A drone gimbal locks into its aircraft when the user turns a grip by 60°, and this part is that grip: with up to 0.5 N m by hand it must turn a lug ring whose neck is 29 mm outside and 27 mm inside, starts at z = 20.1 and has two slots 4.1 mm wide, at 120° and 270°, open below and ending at z = 21.2. It turns round a fixed cylinder up to 33.35 mm across whose flat top at z = 20 carries it, while below it a motor drum 36.8 mm across turns by itself, with its edge at z = 4.4 and a skirt 32.8 mm across up to z = 7.2; rain must not blow straight in there. A rubber ring, 37.2 mm across and 0.6 mm thick at its rim, must be seated at z = 21.1 facing the aircraft's flat rim at z = 22; 1,500 a year.

The part is round apart from its drive, so it is turned from 6061-T6 bar, and only the inner opening is milled. The bore is 33.6 mm, which leaves at least 0.12 mm a side round the fixed cylinder. A 1.1 mm web lies on that cylinder's top.

Two dogs, 4 mm wide, stand inward from the web into the neck's slots. At 0.5 N m each carries about 0.25 / 0.014 = 18 N on roughly 0.9 mm², or 20 MPa. Reliefs of 1.6 mm beside each dog let the cutter finish its flanks.

The skirt of the grip ends at z = 5. It clears the drum's edge by 0.6 mm and overlaps the turning skirt by 2.2 mm, so water meets a lip without any rubbing. A 40.4 mm flange makes room for the rubber's seat, 37.4 mm across and 0.9 mm deep. Two bands of 72 helical grooves, 0.27 mm deep, give wet fingers a hold.

The part in build123d (millimetres):

```python
"""Collar. The knurled lock ring. It lies on the head frame, and turns the bayonet ring by two dogs."""

from math import cos, radians, sin, tan
from build123d import *

LEAD_IN = 0.3
COLLAR_D, COLLAR_BORE, COLLAR_FOOT, FLANGE_D, FLANGE_FOOT, FLANGE_TOP = 35.3, 33.6, 5, 40.4, 19, 22
KNURL_D, KNURL_DEPTH, KNURL_BANDS = 35.9, 0.27, ((6.7, 11.3), (11.7, 16.5))
KNURL_GROOVES, KNURL_LEAD, KNURL_ROOT_W, KNURL_VEE = 72, 195, 0.6, 120  # 30 degree helix; root and vee are taken along the axis
RIM_BORE = 37.4
SEAL_FLOOR = 21.1
FRAME_TOP = 20
NECK_D = 29
NECK_BORE = 27
DOG_ANGLES = (120, 270)
DOG_W = 4
DOG_RELIEF = 1.6


def polar(r, angle):
    return r * cos(radians(angle)), r * sin(radians(angle))


def level(z):
    return Plane.XY.offset(z)


def half_section(points):
    """Half of a turned piece, from (radius, height) points."""
    with BuildSketch(Plane.XZ) as section:
        Polygon(*points, align=None)
    return section.sketch


def disc(d, bore=0, at=((0, 0),)):
    with BuildSketch() as sketch:
        with Locations(*at):
            Circle(d / 2)
            if bore:
                Circle(bore / 2, mode=Mode.SUBTRACT)
    return sketch.sketch


def strip(start, end, width, r=0):
    """A rectangle along x, with round corners if r is given."""
    with BuildSketch() as sketch:
        with Locations(((start + end) / 2, 0)):
            Rectangle(end - start, width)
        if r:
            fillet(sketch.vertices(), r)
    return sketch.sketch


NECK_R = (NECK_D + NECK_BORE) / 4
COLLAR_PROFILE = [
    (COLLAR_BORE / 2 + 0.2, COLLAR_FOOT), (COLLAR_D / 2 - 0.2, COLLAR_FOOT), (COLLAR_D / 2, COLLAR_FOOT + 0.2), (COLLAR_D / 2, FLANGE_FOOT),
    (FLANGE_D / 2 - LEAD_IN, FLANGE_FOOT), (FLANGE_D / 2, FLANGE_FOOT + LEAD_IN), (FLANGE_D / 2, FLANGE_TOP - LEAD_IN), (FLANGE_D / 2 - LEAD_IN, FLANGE_TOP),
    (RIM_BORE / 2, FLANGE_TOP), (RIM_BORE / 2, SEAL_FLOOR), (0, SEAL_FLOOR), (0, FRAME_TOP), (COLLAR_BORE / 2, FRAME_TOP), (COLLAR_BORE / 2, COLLAR_FOOT + 0.2),
]


def knurl_band(foot, top):
    """A ring of right-handed helical grooves."""
    root, mouth = (360 * (KNURL_ROOT_W / 2 + height * tan(radians(KNURL_VEE / 2))) / KNURL_LEAD for height in (0, 2 * KNURL_DEPTH))
    with BuildSketch() as section:
        add(disc(KNURL_D, COLLAR_BORE + 1))
        with PolarLocations(0, KNURL_GROOVES, 360 * foot / KNURL_LEAD):
            Polygon(*[polar(KNURL_D / 2 + way * KNURL_DEPTH, angle) for way, angle in ((-1, -root), (1, -mouth), (1, mouth), (-1, root))], align=None, mode=Mode.SUBTRACT)
    return Solid.extrude_linear_with_rotation((level(foot) * section.sketch).face(), (0, 0, foot), (0, 0, top - foot), 360 * (top - foot) / KNURL_LEAD)


def dogs(width):
    with BuildSketch() as sketch:
        for angle in DOG_ANGLES:
            add(Rot(0, 0, angle) * strip(NECK_BORE / 2 - 1, NECK_D / 2 + 1, width))
    return sketch.sketch


def collar_bore():
    """Takes the bayonet ring's neck. A relief on each side of each dog lets the cutter finish its flank."""
    with BuildSketch() as sketch:
        Circle(NECK_D / 2 + 0.03)
        for angle in DOG_ANGLES:
            for side in (-1, 1):
                with Locations(Rot(0, 0, angle) * Pos(NECK_R - 1, side * (DOG_W + DOG_RELIEF) / 2)):
                    SlotCenterToCenter(3, DOG_RELIEF)
        add(dogs(DOG_W) - disc(NECK_BORE + 0.2), mode=Mode.SUBTRACT)
    return sketch.sketch


with BuildPart() as collar:
    revolve(half_section(COLLAR_PROFILE), Axis.Z)
    extrude(level(FRAME_TOP) * collar_bore(), SEAL_FLOOR - FRAME_TOP, mode=Mode.SUBTRACT)
    add([knurl_band(*band) for band in KNURL_BANDS])

result = collar.part
```
